- Job: closes the open side of a robotic hand's wrist housing after the servo has been slid in, and ties that side to the forearm.
- Datum: wrist axis along x, z up, y to the back. This is the −x side.
- Housing: open face at x −16.5. Below the servo its opening is free from z −39 to −30.6, inside a 2.9 mm wall. At z −39 the housing spans y −22 to 20, at z −12 y −18 to 17.5, both before a band is sunk 1 mm into its front. The band is 48 wide, centred on x 0, and runs from z −39 to −28.5, so it ends on this block at x −24; behind it the housing's wall is 1.9 mm.
- Servo: two lower ear holes at y ±5, z −34.85; the ear's outer face is at x −8.5, with M3 threads behind it.
- A cheek of 25 mm radius turns about the axis outside x −17.
- Forearm: deck at z −39. Its side has a notch 15.3 wide, centred on y 1, 15.65 deep, with its floor at x −29.9 and an M3 thread at y 1.5, z −47.
- A 20 N knock on a fingertip pulls this tie with up to about 130 N.
- 20 a year.

This block does three jobs at once: cover, clamp for the servo's lower ears, and tie to the forearm. It is one resin print, with the pilot on top.

The pilot enters the housing's opening with 0.15 mm of play and reaches x −8.5, where it meets the servo's ear. Two screws pass through pilot and ear into the housing. Their heads sit deep in 6 mm bores, on 3.5 mm of resin, so M3 × 12 screws reach the housing's threads.

Above, a saddle of 25.5 mm radius leaves the turning cheek 0.5 mm. Outside, the block continues the housing's tapering form and its sunk band.

A strap 15 mm wide and 2.5 mm thick runs 15.5 mm down into the forearm's notch. Across its screw hole 29 mm² remain, so 130 N gives 130 / 29 = 4.5 MPa in plain tension.

The model, in CadQuery:

```python
"""Wrist side block."""

import cadquery as cq

DECK_Z = 115
WRIST_Z = 154
FIT, SNUG = 0.15, 0.1  # a side, between printed pieces that are screwed together; under a screw that draws a thin wall in
STANDARD = dict(length=40.4, ear_t=2.5, pitch=49.5, across=10, axis=10.1)
DRUM_X = -16.5
CHEEK_R = 25
WRIST_GAP = 0.5
EAR_X = -6
FOOT = DECK_Z - WRIST_Z
BLOCK_ROWS = [(FOOT, 32.5, 29.6, -16.8, -22, 20), (FOOT + 11, 32, 29.2, -16.3, -21, 19.5), (FOOT + 27, 31, 28, -16.2, -18, 17.5)]
BLOCK_FLAT, BLOCK_WALL, BAND_W, BAND_H, BAND_DEPTH = (-7, 9), 1.9, 48, 10.5, 1
STRAP_Y, STRAP_L, STRAP_X, STRAP_SCREW = (-6.5, 8.5), 15.5, 30, (1.5, -8)
PAN_HEADS = {2: (4, 1.6), 2.5: (5, 2.1), 3: (5.6, 2.4)}  # ISO 7045

EAR_Z = STANDARD["axis"] - STANDARD["length"] / 2 - STANDARD["pitch"] / 2
EAR_SEATS = [(EAR_X, y, EAR_Z) for y in (-STANDARD["across"] / 2, STANDARD["across"] / 2)]  # the lower two
STRAP_SEAT = (-(STRAP_X - SNUG), STRAP_SCREW[0], FOOT + STRAP_SCREW[1])
SIDE_GRIP = 6


def screw_hole(seat, thread, grip, head_room=0, play=0.4):
    """The room for a screw that runs from its seat towards -x."""
    x, y, z = seat
    hole = cq.Workplane("YZ", origin=(x + 0.1, y, z)).circle((thread + play) / 2).extrude(-(grip + 0.2))
    if head_room:
        head = cq.Workplane("YZ", origin=(x - grip, y, z)).circle((PAN_HEADS[thread][0] + play) / 2).extrude(-head_room)
        hole = hole.union(head)
    return hole


def block_section(z, side, corner, corner_y, front, back, inset=0.0):
    side, corner, corner_y, front, back = side - inset, corner - inset * 0.8, corner_y + inset * 0.8, front + inset, back - inset
    return (
        cq.Workplane("XY", origin=(0, 0, z))
        .moveTo(-corner, corner_y)
        .threePointArc((0, front), (corner, corner_y))
        .lineTo(side, BLOCK_FLAT[0])
        .lineTo(side, BLOCK_FLAT[1])
        .lineTo(side - 6.5, back)
        .lineTo(6.5 - side, back)
        .lineTo(-side, BLOCK_FLAT[1])
        .lineTo(-side, BLOCK_FLAT[0])
        .close()
        .val()
    )


def block_body(inset=0.0):
    return cq.Workplane(obj=cq.Solid.makeLoft([block_section(*row, inset) for row in BLOCK_ROWS]))


def wrist_block():
    """One side of the lower wrist, with a saddle for the cheek, a sunk band and a strap down the side."""
    body, core = block_body(), block_body(BAND_DEPTH)
    band_cut = cq.Workplane("XY", origin=(0, -30, FOOT - 1)).box(BAND_W, 20, BAND_H + 1, centered=(True, False, False))
    band = cq.Workplane("XY", origin=(0, -30, FOOT)).box(BAND_W, 20, BAND_H, centered=(True, False, False))
    saddle = cq.Workplane("YZ", origin=(-40, 0, 0)).circle(CHEEK_R + WRIST_GAP).extrude(DRUM_X + 40)
    inner = cq.Workplane("XY", origin=(DRUM_X, 0, -70)).box(50 - DRUM_X, 80, 100, centered=(False, True, False))
    strap = (
        cq.Workplane("XY", origin=(-BLOCK_ROWS[0][1], STRAP_Y[0], FOOT - STRAP_L))
        .box(BLOCK_ROWS[0][1] - STRAP_X, STRAP_Y[1] - STRAP_Y[0], STRAP_L, centered=False)
        .edges("|X and <Z")
        .fillet(2)
    )
    return (
        body.cut(band_cut)
        .union(core.intersect(band))
        .cut(saddle)
        .cut(inner)
        .union(strap)
        .cut(screw_hole(STRAP_SEAT, 3, 3))
    )


block, room = wrist_block(), block_body(BLOCK_WALL + BAND_DEPTH + FIT)
bar_top = STANDARD["axis"] - STANDARD["length"] - 0.3
low_room = room.intersect(
    cq.Workplane("XY", origin=(DRUM_X, 0, FOOT)).box(1, 80, bar_top - FOOT, centered=(False, True, False))
)
pilot = cq.Solid.extrudeLinear(low_room.faces("<X").val(), cq.Vector(EAR_X - STANDARD["ear_t"] - DRUM_X, 0, 0))

side = block.union(cq.Workplane(obj=pilot))
for seat in EAR_SEATS:
    side = side.cut(screw_hole(seat, 3, SIDE_GRIP, 25))

result = side
```
